A robot arm of 235 kg stands on a pedestal: a 9.5 mm floor plate below, a 12.7 mm round disc of 600 mm above, both mild steel, with 335 mm between them. Six of these legs join the two. They stand in pairs on the sides of a triangle, each leg's centre 222 mm out from the vertical axis and 110 mm to one side of the pair's middle. The triangle's corners stay open for bolts.

When the arm runs into its end stop, the disc takes an estimated 6.7 kN m about the vertical axis. Hard acceleration tilts it with about 2.2 kN m. The place is a dusty welding shop. We need 2,400 legs a year.

The twist about the vertical axis decides the shape. Shared by six legs at 222 mm, 6.7 kN m puts 5 kN on each, along the triangle's side. Held at both ends over 335 mm, the leg bends with 5 kN × 168 mm = 840 N m.

A flat plate, 120 mm wide and 12.7 mm thick, with its width along the triangle's side, sees about 28 MPa. Turned a quarter round, its width would work at a lever of only 110 mm, and the stress would about double. Tilt and weight add under 4 kN of push or pull, 2 to 3 MPa.

So the leg is a plain rectangle, 120 × 335 mm, laser-cut from the same thickness as the disc. Its square ends stand flat on both plates for fillet welds. The outer corner comes 285 mm from the axis, which leaves 15 mm of disc beyond it for the weld. It needs no holes and no bends, and is painted after welding.

At one leg that room is not free. The disc has four M10 threads for lifting eyes, 282 mm from the axis, and the centre of one lies only 3.6 mm past the leg's outer end. The thread reaches 1.4 mm over the leg and sits in its weld, so an eye can't be trusted there. So we ask the disc's designer to turn all four threads 7° about the axis, clockwise seen from above, before the disc is drilled. Their centres then lie over 30 mm from every leg, and the leg keeps its plain shape.

The part in FreeCAD (millimetres):

```python
"""Leg, drawn lying flat: its height runs along y, its width along x. The origin is the middle of the face that looks toward the vertical axis."""

import FreeCAD as App
import Part
from FreeCAD import Vector

LEG_W = 120
LEG_T = 12.7
LEG_H = 335

leg = Part.makeBox(LEG_W, LEG_H, LEG_T, Vector(-LEG_W / 2, -LEG_H / 2, 0))

result = leg
Part.show(result)
```
